An electrical socket stands on the top of an outdoor battery case, where rain can collect round it. Water must not get past its flange into the case.

From the socket's centre:
- Flange: 57 x 30 mm, flat. Below it a skirt of 29.2 x 19 mm, corners of 3, passes into the case.
- Case: a flat cast face with a window of 30 x 20 mm, inside a recess of 58.8 x 31.3 mm.
- Two guide pins at ±20 mm on the long axis pass through. Their shoulders, 5.5 mm across, stop on the case and hold the flange 1.2 mm above it.
- The flange is plastic, 3 mm thick, and held only by these two pins.

Temperatures run from -15 to 50 °C. The part goes in first, before socket and pins. 30,000 a year.

Two pins hold a thin plastic flange, so the seal must be soft, or the flange would bow between them. Solid rubber is too stiff for that; closed-cell silicone foam yields easily and soaks up no water.

The pins' shoulders set the gap at 1.2. A sheet of 1.8 is then squeezed by a third, enough to follow an unmachined cast face. The outline is the flange's own, 57 x 30, and it drops into the recess with room to spare. The opening matches the skirt, 29.2 x 19, so the foam locates on it. On the long sides the strip is 5.5 wide, and 5 of that bears on the case beside its window.

The pin holes are 5.2 for shoulders of 5.5, so the foam grips them. All of it is one flat outline, cut in one stroke on a steel-rule die.

The model, in OpenSCAD:

```openscad
// Socket gasket.

$fn = 96;

eps = 0.01;

SIDES = [-1, 1];
FLAT_GASKET_T = 1.8;
GUIDE_OFFSET = 20;
GUIDES = [for (side = SIDES) [side * GUIDE_OFFSET, 0]];
GUIDE_SHOULDER_D = 5.5;
SOCKET_FLANGE = [57, 30, 3];
SKIRT = [29.2, 19, 11];
SKIRT_R = 3;

module oblong(w, h, r = 0) {
    if (r > 0)
        offset(r = r) square([w - 2 * r, h - 2 * r], center = true);
    else
        square([w, h], center = true);
}

// A flat piece with round holes and a window (width, height, corner).
module cut_sheet(w, h, t, r = 0, holes = [], hole_d = 0, window = []) {
    difference() {
        linear_extrude(height = t)
            oblong(w, h, r);
        for (hole = holes)
            translate([hole[0], hole[1], -eps])
                cylinder(d = hole_d, h = t + 2 * eps);
        if (len(window) > 0)
            translate([0, 0, -eps])
                linear_extrude(height = t + 2 * eps)
                    oblong(window[0], window[1], window[2]);
    }
}

cut_sheet(SOCKET_FLANGE[0], SOCKET_FLANGE[1], FLAT_GASKET_T, 2,
          GUIDES, GUIDE_SHOULDER_D - 0.3, [SKIRT[0], SKIRT[1], SKIRT_R]);
```
